Each door actuator has two flat contacts, so we need 200,000 a year of this one. It is moulded into the floor of a plastic socket. Datum: the floor's inner face, positive toward the plug; the floor is 4 mm thick and the socket's mouth lies at 15 mm.

The harness plug takes blades to ISO 8092, 6.3 x 0.8 mm, free of the floor for at least 8 mm, and has a detent that drops into the blade 4 mm from its tip. On the inner side a thin lead, 1.2 mm over its insulation, is soldered on; there is 2.7 mm of room behind the floor. The contact carries 3 A when the drive is blocked. It may be pushed with 40 N and pulled with 50 N, and mustn't shift in the plastic. Damp air, -40 to +80 °C.

Flat but for its bevelled tip, this can be pierced, coined and blanked from 0.8 mm brass strip in one die, with no bends. Brass carries the current easily, and tin plating lets it solder and keeps the contact clean in damp air.

The blade is 6.3 mm wide and ends at 12.5 mm, so 8.5 mm stands free. Its tip is tapered by 1 mm at each corner to find its way into the plug. Left square across its thickness, 0.8 mm to the very end, it could still catch on the plug's spring. So both flats are bevelled by 0.2 mm over the last 1 mm, which leaves 0.4 mm at the tip; the same die coins this before it blanks the outline. A 1.65 mm hole, 4 mm from the tip, takes the plug's detent.

Two features lock it in the floor. At 1 mm the blade steps down to a 3 mm tail, and these shoulders take the push. A second 1.65 mm hole lies inside the floor and fills with plastic. Pulled with 50 N, that plug shears on two faces, 4.3 mm² in all, at about 12 MPa. The tail stands out by 2 mm for the lead. All outline corners are rounded to 0.4 mm.

The part in CadQuery (millimetres):

```python
"""Terminal."""

import cadquery as cq

SOCKET_FLOOR = 4
TAB_W = 6.3
TAB_T = 0.8
TAB_L = 8.5
TAB_HOLE_D = 1.65
TAB_HOLE_BACK = 4
TAB_LEAD = 1
TAB_BEVEL = 0.2  # off each flat at the tip
TAIL_W = 3
TAIL_L = 2
TAB_HOLES = [(0, SOCKET_FLOOR + TAB_L - TAB_HOLE_BACK), (0, 0.7 * SOCKET_FLOOR)]


def terminal_corners():
    """The terminal's outline: the tail that its lead is soldered to, the shoulder in the socket's floor, and the blade."""
    tip, shoulder = SOCKET_FLOOR + TAB_L, SOCKET_FLOOR / 4
    half = [(TAIL_W / 2, -TAIL_L), (TAIL_W / 2, shoulder), (TAB_W / 2, shoulder), (TAB_W / 2, tip - TAB_LEAD), (TAB_W / 2 - TAB_LEAD, tip)]
    return half + [(-x, y) for x, y in half[::-1]]


terminal = (
    cq.Workplane("XY")
    .polyline(terminal_corners())
    .close()
    .extrude(TAB_T)
    .edges("|Z")
    .fillet(TAB_T / 2)
    .faces(">Z")
    .workplane(origin=(0, 0, 0))
    .pushPoints(TAB_HOLES)  # the plug's detent drops into one, and the socket's floor runs through the other
    .hole(TAB_HOLE_D)
)

tip = SOCKET_FLOOR + TAB_L
for flat, side in (0, 1), (TAB_T, -1):  # both flats are bevelled, to slip under the plug's spring
    wedge = [(tip - TAB_LEAD, flat), (tip + TAB_LEAD, flat), (tip + TAB_LEAD, flat + side * 2 * TAB_BEVEL)]
    terminal = terminal.cut(cq.Workplane("YZ").polyline(wedge).close().extrude(TAB_W, both=True))

result = terminal
```
